Round the mouth of a vacuum oven, a silicone gasket has a foot that lies on the cabinet's front frame. Heat lengthens the gasket and would lift it off. One retainer on each of the four sides holds the foot down.

- The mouth is 415 × 345 mm with R25 corners. Distances below run outward from its edge.
- The foot is 5.2 mm thick and reaches out to 17 mm. Inside 10 mm the gasket stands higher and must stay free.
- The frame is 1.5 mm steel, with 2.8 mm pilot holes for 3.5 mm tapping screws at 27.5 mm: one at the middle of each side and one 145 mm to either side of it.
- On one short side, 32 mm from the middle, a latch nut begins at 34 mm.
- Moving parts of the door leave 15 mm free in front of the frame, except in two places. At the middle of the latch nut's side, the latch's spindle comes within 3 mm of the frame, from 35 mm outward. On the long sides, 190 mm from the middle, rods come within 7 mm, from 32 mm outward.
- The area is warm and is wiped with alcohol.
- The gasket must be replaceable from the front.
- Yearly need: 4,000.

The gasket can lift anywhere along a side, so a long strip holds it rather than separate clips. Two 45° bends step the strip. Its lip stands 5 mm above the frame and pinches the 5.2 mm foot by 0.2 mm, while its heel lies flat under three screws.

The strip covers the band from 11 to 33 mm. That keeps it 1 mm off the gasket's higher part and about 1 mm off the latch nut.

One length, 340 mm, serves all four sides. It fits the 365 mm straight of the long sides. On the short sides, with 295 mm straight, it runs about 22 mm into each corner, where the foot curves away beneath it.

It is laser cut and folded from 0.8 mm stainless 304 and left bare, so wiping has no coating to wear. The holes are 4.5 mm, which lets the strip be set true before the screws are tightened.

Square corners of 0.8 mm sheet can cut a hand that wipes the frame, so the strip's four corners are rounded to R2, and all its edges are deburred before it is folded.

CAD program (CadQuery, mm):

```python
"""Gasket retainer. Along x; y outward from the chamber's inside, z forward from the front frame."""

import math

import cadquery as cq

WIDE_CLEARANCE = {3: 4, 3.5: 4.5, 4: 5, 5: 6, 6: 7}  # where a folded piece is set true before its screws are tightened
REAR_SCREW = (3.5, 9.5)
RETAINER_L, RETAINER_T, RETAINER_STEP, RETAINER_SCREW_PITCH = 340, 0.8, 5, 145  # four stepped strips hold that foot when heat lengthens the gasket
RETAINER_LIP, RETAINER_WEB, RETAINER_HOLE, RETAINER_HEEL = 11, 17.5, 27.5, 33  # outward from the chamber's inside, as the gasket's sizes
RETAINER_R = 2  # square corners would cut a hand that wipes the frame; all edges are deburred too


def row(middle, pitch, count=2):
    return [middle + pitch * (k - (count - 1) / 2) for k in range(count)]


RETAINER_SCREW_XS = row(0, RETAINER_SCREW_PITCH, 3)

# The web slopes at 45 degrees, so each face's corners sit a little to the side of the middle plane's
miter = RETAINER_T / 2 * math.tan(math.radians(22.5))
front_lip = (RETAINER_WEB + miter, RETAINER_STEP + RETAINER_T)
front_heel = (RETAINER_WEB + RETAINER_STEP + miter, RETAINER_T)
back_heel = (RETAINER_WEB + RETAINER_STEP - miter, 0)
back_lip = (RETAINER_WEB - miter, RETAINER_STEP)


def bend(corner):
    return cq.selectors.NearestToPointSelector((0, *corner))


retainer = (
    cq.Workplane("YZ")
    .polyline([
        (RETAINER_LIP, RETAINER_STEP + RETAINER_T),
        front_lip,
        front_heel,
        (RETAINER_HEEL, RETAINER_T),
        (RETAINER_HEEL, 0),
        back_heel,
        back_lip,
        (RETAINER_LIP, RETAINER_STEP),
    ])
    .close()
    .extrude(RETAINER_L / 2, both=True)
    # inside radius of one thickness, outside radius of two
    .edges(bend(front_heel) + bend(back_lip))
    .fillet(RETAINER_T)
    .edges(bend(front_lip) + bend(back_heel))
    .fillet(2 * RETAINER_T)
    # the four corners of the blank
    .edges("|Z")
    .fillet(RETAINER_R)
)

screw_holes = (
    cq.Workplane("XY")
    .pushPoints([(x, RETAINER_HOLE) for x in RETAINER_SCREW_XS])
    .circle(WIDE_CLEARANCE[REAR_SCREW[0]] / 2)
    .extrude(RETAINER_STEP, both=True)
)

result = retainer.cut(screw_holes)
```
